Above the sliding jaw of a wire gripper lies a cover (400 a year) that keeps the jaw down and also guides its free side, to within a few hundredths of a millimetre. With the front of the mounting cap and the cylinder axis as datum, it seats on a frame bar that spans 8 to 15.5 mm from the axis and has 2 mm dowels at 12 and 24 mm and M2.5 countersunk screws at 6 and 30 mm, all 11.75 mm off; the jaw's free side runs 3.03 mm from the axis and is 7.94 mm deep, pressing outward with up to 160 N near the cover's front end. A 1.5 mm pin on the jaw, 5.3 mm off the axis, moves between 36.9 and 30.9 mm and stands 2 mm above the seat, and a hand lever sweeps back to 33.8 mm beside it. A base plate carries the jaw from below, 8 mm under the seat.

One L-shaped piece can hold the jaw down and guide its side. It is milled from pre-hardened 42CrMo4, so no later heat treatment distorts it, and the seat, lip and dowel holes are cut in one set-up because their relation sets the jaw's play.

The top is 2 mm thick, enough for the countersinks. The lip is also 2 mm thick, and 7.8 mm deep. Its inner face lies 2.97 mm from the axis, 0.06 mm from the jaw. Dowel holes of 2.03 mm place it; the screws only clamp.

The cover ends at 33.5 mm, clear of the lever. A round-ended notch, 3.4 mm wide and 5 mm long, lets the jaw's pin pass with 0.3 mm to spare at the side. Beside the notch the lip stands alone over 5 mm. Behind the notch too it hangs from the top alone, so the 160 N, at half the lip's depth, acts 6.3 mm from the notch's inner end at the seat. If only a 5 mm width of the lip takes that moment of about 1000 N mm, it is bent to about 300 MPa, less than half of the 650 MPa or more at which the pre-hardened steel yields.

CAD program (OpenSCAD, mm):

```openscad
// Cover. x runs from the mounting cap's front and y from the cylinder axis, with the frame bar at negative y; z = 0 is the face that lies on the bar. The lip guides the jaw's free side; the slot clears the jaw's pin.

$fn = 96;
eps = 0.01;

EDGE = 0.3;                                 // edge breaks and lead-ins
SMALL_CLEAR = 2.9;
NOSE_T = 8;
NOSE_NEAR = -15.5;
NOSE_FAR = -8;
ROW_Y = (NOSE_NEAR + NOSE_FAR) / 2;
COVER_SCREWS_X = [6, 30];
DOWELS_X = [12, 24];
PIN_D = 2;
COVER_DOWEL_D = PIN_D + 0.03;               // places the cover's lip within 0.01
SLIDE_W = 5;                                // the jaw's nominal width
SLIDE_GAP = 0.03;                           // the room that the lip leaves beyond it
COVER_FROM = 2;
COVER_TO = 33.5;
COVER_T = 2;
COVER_R = 0.4;
LIP_IN = NOSE_FAR + SLIDE_W + SLIDE_GAP;
LIP_T = 2;
LIP_H = NOSE_T - 0.2;                       // the lip's depth
PIN_SLOT_W = 3.4;
PIN_SLOT_END = 28.5;
SINK_D = 5.5;

module cover_plan() {
    offset(r = COVER_R) offset(delta = -COVER_R)
        translate([COVER_FROM, NOSE_NEAR])
            square([COVER_TO - COVER_FROM, LIP_IN + LIP_T - NOSE_NEAR]);
}

// Plate and lip in section, x along y and y along z; the lip's inner edge is chamfered.
module cover_section() {
    polygon([
        [NOSE_NEAR - 1, 0],
        [LIP_IN, 0],
        [LIP_IN, -LIP_H + EDGE],
        [LIP_IN + EDGE, -LIP_H],
        [LIP_IN + LIP_T + 1, -LIP_H],
        [LIP_IN + LIP_T + 1, COVER_T],
        [NOSE_NEAR - 1, COVER_T]
    ]);
}

module pin_slot() {
    translate([0, 0, -eps])
        linear_extrude(COVER_T + 2 * eps)
            hull()
                for (x = [PIN_SLOT_END + PIN_SLOT_W / 2, COVER_TO + PIN_SLOT_W])
                    translate([x, LIP_IN - PIN_SLOT_W / 2])
                        circle(d = PIN_SLOT_W);
}

// A hole through the plate with a 90 degree countersink at its top.
module sunk_hole(d, sink_d) {
    rotate_extrude()
        polygon([
            [0, -eps],
            [d / 2, -eps],
            [d / 2, COVER_T - (sink_d - d) / 2],
            [sink_d / 2 + eps, COVER_T + eps],
            [0, COVER_T + eps]
        ]);
}

difference() {
    intersection() {
        translate([0, 0, -LIP_H - 1])
            linear_extrude(LIP_H + COVER_T + 2)
                cover_plan();
        translate([COVER_FROM - 1, 0, 0])
            rotate([90, 0, 90])
                linear_extrude(COVER_TO - COVER_FROM + 2)
                    cover_section();
    }
    pin_slot();
    for (x = COVER_SCREWS_X)
        translate([x, ROW_Y, 0])
            sunk_hole(SMALL_CLEAR, SINK_D);
    for (x = DOWELS_X)
        translate([x, ROW_Y, 0])
            sunk_hole(COVER_DOWEL_D, COVER_DOWEL_D + EDGE);
}
```
